- The frame carries a breaker's switching mechanism. Positions are (u, h) in mm, from the case's lower end and the panel; x is from the mechanism's centre.
- It stands on a plinth 23 mm wide, u = 81.5 to 103, top at h = 13. Four M3 screws come from behind at u = 87.3 and 96.7, x = ±5.
- A handle lever, 26.2 mm wide inside, straddles it and turns on studs at (75.5, 64), whose 3.5 mm tails are riveted into the frame. Its 3.2 mm cross pin must stop at (92, 72.2).
- Springs pass inside, out to x = ±11.15.
- 4 mm pins: (90.6, 58), (99.6, 64.5). 3 mm pins: (45.3, 49), (48.9, 42).
- It slides sideways over a 12 mm crossbar at (74, 30). The bar's 4 mm drive pin, at 18.6 mm radius, swings from 42.5° to a stop at 78° above the u axis.
- With welded contacts, 120 N on the handle and 366 N on the lever's hooks, at 64° to u, press the studs with 280 N down the panel and 340 N towards it.
- 50,000 a year.

All the pivots need a common pair of walls, so the frame is a channel, stamped and bent from one strip. Each pair of holes is then punched in the flat.

- **Width:** 26 mm outside leaves the lever 0.1 mm a side. With 1.5 mm walls, the springs have 0.35 mm inside, so the stud holes are countersunk there for flush riveting.
- **Strength:** the studs are 48 mm above the foot's bends and 16.5 mm from its middle. Two walls 19 mm wide have a section modulus of 180 mm³, so (280 × 48 + 340 × 16.5) / 180 = 106 MPa, and 340 N on their 57 mm² adds 6 MPa. Soft drawing steel can yield at 140 MPa; S355 leaves a wider margin.
- **Stops:** the top edge at h = 70.6 catches the lever's cross pin. The end of a curved slot, 5 mm wide, catches the drive pin.
- **Crossbar:** an open bite of 13 mm diameter lets the frame slide over it and stay 0.5 mm clear.
- **Foot:** the screws come from behind, into a tapped plate welded inside. With M3 clinch nuts in the 1.5 mm sheet alone, the foot would be too weak: the studs' load tips it about its lower edge with 280 × 51 + 340 × 7 = 16,660 N·mm, so the upper two screws pull 530 N each. Over the 4.1 mm from nut to wall, that bends half the foot, 9.5 mm of sheet, to 530 × 4.1 / 3.56 = 610 MPa, and S355 yields at 355 MPa. At the lower edge each wall presses with the pull of its two screws and half the 340 N, 530 + 180 + 170 = 880 N, 2.25 mm outside the foot's flat: 880 × 2.25 / 3.56 = 556 MPa in the bend. So a 2.5 mm S355 plate, 20 mm wide from u = 84 to 101.5 and tapped M3, is spot-welded inside, over 3.4 mm holes, and the grooves between it and the walls are filled with weld. A block between the walls keeps the weld from drawing them together. Foot and bends are then 4 mm thick. The bare sheet below the plate is too weak to tip on, so the plate's lower edge counts: 280 × 51 + 340 × 8.5 = 17,170 N·mm, the upper screws pull 630 N each, and each wall presses with 630 + 165 + 170 = 965 N. The lower bends, over 8 mm of plate, see 965 × 2.25 × 6 / (8 × 4²) = 102 MPa. At the upper screws, 7.25 mm from the walls' middle, 6.1 mm is left beside each hole, which sees 630 × 7.25 × 6 / (6.1 × 4²) = 281 MPa, within S355's 355 MPa.

Zinc plating protects it.

The part in FreeCAD (millimetres):

```python
"""Frame. X is the brief's u, Y its h and Z its x."""

import FreeCAD as App
import Part
from FreeCAD import Vector
from math import atan2, degrees, sin, tan

STEEL = 1.5
BEND = 1.5
FRAME_W = 26
PIVOT, SHAFT, CRADLE, HANGER = Vector(75.5, 64), Vector(74, 30), Vector(90.6, 58), Vector(77.3, 76.8)
LATCH = Vector(45.3, 49)
ON = -18.5
OPEN = 31.5
WIPE = 4
THROW = 18
SHORT = 6.5
CRANK = Vector(12.8, 13.5)
UPPER_L = 20
LOWER_EYE = 4.6
JOURNAL = 12
RESET_PIN = Vector(13, 13)
HOOK_D = 3.2
REST = Vector(3.7, -7)
FOOT_H = 13
FOOT_U = (82.5, 101.5)
FOOT_SCREWS = [(x, u) for u in (87.3, 96.7) for x in (-5, 5)]
PLATE_U, PLATE_T = 84, 2.5
SINK = (5, 3.6)


def turned(point, angle):
    return App.Rotation(Vector(0, 0, 1), angle).multVec(point)


def heading(way):
    return degrees(atan2(way.y, way.x))


DRIVE_ON = SHAFT + turned(CRANK, -WIPE)
UPPER_ON = heading(DRIVE_ON - HANGER) - SHORT
KNEE_ON = HANGER + turned(Vector(UPPER_L, 0), UPPER_ON)
HUB = -turned(CRADLE - DRIVE_ON, -heading(KNEE_ON - DRIVE_ON)).y - LOWER_EYE
STOP = CRADLE + turned(Vector(HUB + 2, 9), -THROW)
FRAME_TOP = (PIVOT + turned(RESET_PIN, ON)).y - HOOK_D / 2
LATCH_PINS = (LATCH, LATCH + REST - Vector(0.1, 0))


def outline(*corners):
    """A polygon of (x, y) or, for a rounded corner, (x, y, radius)."""
    points = [Vector(c[0], c[1], 0) for c in corners]
    bends = []
    for i, corner in enumerate(corners):
        p = points[i]
        if len(corner) == 2:
            bends.append((p,))
            continue
        r = corner[2]
        a = (points[i - 1] - p).normalize()
        b = (points[(i + 1) % len(points)] - p).normalize()
        half = a.getAngle(b) / 2
        inward = (a + b).normalize()
        bends.append((p + a * (r / tan(half)), p + inward * (r / sin(half) - r), p + b * (r / tan(half))))
    edges = []
    for last, bend in zip(bends[-1:] + bends[:-1], bends):
        edges.append(Part.LineSegment(last[-1], bend[0]).toShape())
        if len(bend) == 3:
            edges.append(Part.Arc(*bend).toShape())
    return Part.Face(Part.Wire(edges))


def arc_slot(centre, radius, start, end, width):
    """A slot along an arc, through both sides of the frame."""
    def at(r, angle):
        return centre + turned(Vector(r, 0), angle)

    w, middle = width / 2, (start + end) / 2
    inner, outer = radius - w, radius + w
    arcs = [
        Part.Arc(at(outer, start), at(outer, middle), at(outer, end)),
        Part.Arc(at(outer, end), at(radius, end) + turned(Vector(w, 0), end + 90), at(inner, end)),
        Part.Arc(at(inner, end), at(inner, middle), at(inner, start)),
        Part.Arc(at(inner, start), at(radius, start) + turned(Vector(w, 0), start - 90), at(outer, start)),
    ]
    face = Part.Face(Part.Wire([a.toShape() for a in arcs]))
    return face.translated(Vector(0, 0, -FRAME_W)).extrude(Vector(0, 0, 2 * FRAME_W))


def drill(d, place):
    return Part.makeCylinder(d / 2, 2 * FRAME_W, place - Vector(0, 0, FRAME_W))


# the folded channel, open at the top
half, tip = FRAME_W / 2, FRAME_TOP + 1
section = outline((-half, tip), (-half, FOOT_H, BEND + STEEL), (half, FOOT_H, BEND + STEEL), (half, tip),
                  (half - STEEL, tip), (half - STEEL, FOOT_H + STEEL, BEND),
                  (STEEL - half, FOOT_H + STEEL, BEND), (STEEL - half, tip))
section = section.rotated(Vector(0, 0, 0), Vector(0, 1, 0), 90).translated(Vector(40, 0, 0))
frame = section.extrude(Vector(65, 0, 0))

# the foot's plate with its weld, sunk 0.5 into the sheet to make one solid; the side view trims its upper end
inside = half - STEEL
frame = frame.fuse(Part.makeBox(20, PLATE_T + 0.5, 2 * inside + 1, Vector(PLATE_U, FOOT_H + STEEL - 0.5, -inside - 0.5)))

back, front = FOOT_U
side_view = outline((back, 9), (front, 9), (front, 54, 5), (104, 60, 5), (104, FRAME_TOP, 4), (70, FRAME_TOP, 4), (60, 54, 3), (41, 54, 4),
                    (41, 45, 3), (46, 38, 3), (64, 38, 3), (70.5, 35), (77, 24.5), (back, 20.5, 3))
frame = frame.common(side_view.translated(Vector(0, 0, -FRAME_W)).extrude(Vector(0, 0, 2 * FRAME_W)))

# the end of this slot stops the opening crossbar
slot_start = heading(CRANK) - WIPE - 2
slot_end = heading(CRANK) + OPEN - degrees(0.5 / CRANK.Length)
holes = [arc_slot(SHAFT, CRANK.Length, slot_start, slot_end, 5)]
holes.append(drill(JOURNAL + 1, SHAFT))
holes += [drill(4.1, place) for place in (CRADLE, STOP)]
holes.append(drill(SINK[1], PIVOT))
for side in (-1, 1):  # the studs are riveted flush, for the springs to pass
    holes.append(Part.makeCone(SINK[0] / 2, SINK[0] / 2 - STEEL, STEEL,
                               PIVOT + Vector(0, 0, side * (FRAME_W / 2 - STEEL)), Vector(0, 0, side)))
holes += [drill(3.1, place) for place in LATCH_PINS]
for x, u in FOOT_SCREWS:  # clearance through the foot, then the plate's bore for an M3 thread
    holes.append(Part.makeCylinder(3.4 / 2, FOOT_H + STEEL, Vector(u, 0, x), Vector(0, 1, 0)))
    holes.append(Part.makeCylinder(2.5 / 2, 2 * FOOT_H, Vector(u, 0, x), Vector(0, 1, 0)))

for hole in holes:
    frame = frame.cut(hole)

result = frame
Part.show(result)
```
